- Job: support the plastic strip that a guillotine's knife cuts into, and tie the frame's two legs together under the bed.
- Datum: middle of the paper opening, bed's top surface, front face of the frame plate.
- Bed: 2 mm sheet, with a slot from 14.8 mm in front of the datum to 9.8 mm behind.
- Strip: 319 x 24 x 6 mm, centred 2.5 mm in front. It drops in from above and must lie flush with the bed.
- Legs: 5 mm plate, from 160 to 210 mm either side, reaching 37 mm down. Each has 11 mm holes at 172 and 198 mm, 21.5 mm down, reached from behind.
- Load: 6,800 N downward, spread across the opening. The knife enters the strip by only 0.5 mm, so sag must stay well below that.
- Room: bench 45 mm down; nuts under the bed 33 mm in front.
- Indoor use; 3,000 a year.

Sag decides the section. Sawn from 30 x 35 mm bright S235 flat and stepped for the strip, the beam has a second moment of area of 80,700 mm⁴. Over the 370 mm between the leg centres, 6,800 N spread across the 320 mm opening sags it 0.30 mm, three fifths of the knife's bite. Bending stress is about 85 MPa, so plain steel is enough.

The strip's seat is milled 4 mm below a 5.2 mm wide ledge. Pushing the ledge up against the bed's underside puts the seat 6 mm below the surface, and the strip comes flush without shims.

Each end is milled back 10 mm to form a lap for a leg. The remaining 20 mm is tapped M10 right through at the leg's two holes, so the bolts go in from behind and need no nuts. The beam is 420 mm long, to the legs' outer edges. Zinc plating protects it.

CAD program (OpenSCAD, mm):

```openscad
/*
Stick beam. Its ledge is pushed up against the bed, which brings the stick flush; the frame's legs are bolted into the laps at its ends.

The origin lies on the bed's top surface, 10 mm left of the opening's middle and 25 mm in front of the frame plate's front face; y runs to the rear.
*/

$fn = 96;

SHEET = 2;
THROAT_L = -148;
THROAT_R = 168;
MIDDLE = (THROAT_L + THROAT_R) / 2;
FRAME_Y = 25;
OPEN_L = THROAT_L - 2;
OPEN_R = THROAT_R + 2;
STICK_Y = 22.5;
STICK_W = 24;
STICK_H = 6;
STICK_PLAY = 0.3;
BEAM_Y = 5;
BEAM_W = 30;
BEAM_H = 35;
LEG_W = 50;
BOLT_PITCH = 26;
BEAM_LOW = -SHEET - BEAM_H;
LEG_XS = [OPEN_L - LEG_W / 2, OPEN_R + LEG_W / 2];
BOLT_XS = [for (x = LEG_XS, side = [-1, 1]) x + side * BOLT_PITCH / 2];
BOLT_Z = (BEAM_LOW - STICK_H) / 2;

SEAT_Y = STICK_Y - STICK_W / 2 - STICK_PLAY;

back = BEAM_Y + BEAM_W;
eps = 0.01;

module beam() {
    translate([MIDDLE, 0, 0])
        rotate([90, 0, 90])
            linear_extrude(height = OPEN_R - OPEN_L + 2 * LEG_W, center = true)
                polygon([
                    [BEAM_Y, BEAM_LOW],
                    [back, BEAM_LOW],
                    [back, -STICK_H],
                    [SEAT_Y, -STICK_H],
                    [SEAT_Y, -SHEET],
                    [BEAM_Y, -SHEET]
                ]);
}

module laps() {
    for (x = LEG_XS)
        translate([x - (LEG_W + 1) / 2, FRAME_Y, BEAM_LOW - eps])
            cube([LEG_W + 1, BEAM_W, -BEAM_LOW + eps]);
}

module bolts() {
    for (x = BOLT_XS)
        translate([x, 0, BOLT_Z])
            rotate([-90, 0, 0])
                cylinder(d = 10, h = back);  // M10
}

difference() {
    beam();
    laps();
    bolts();
}
```
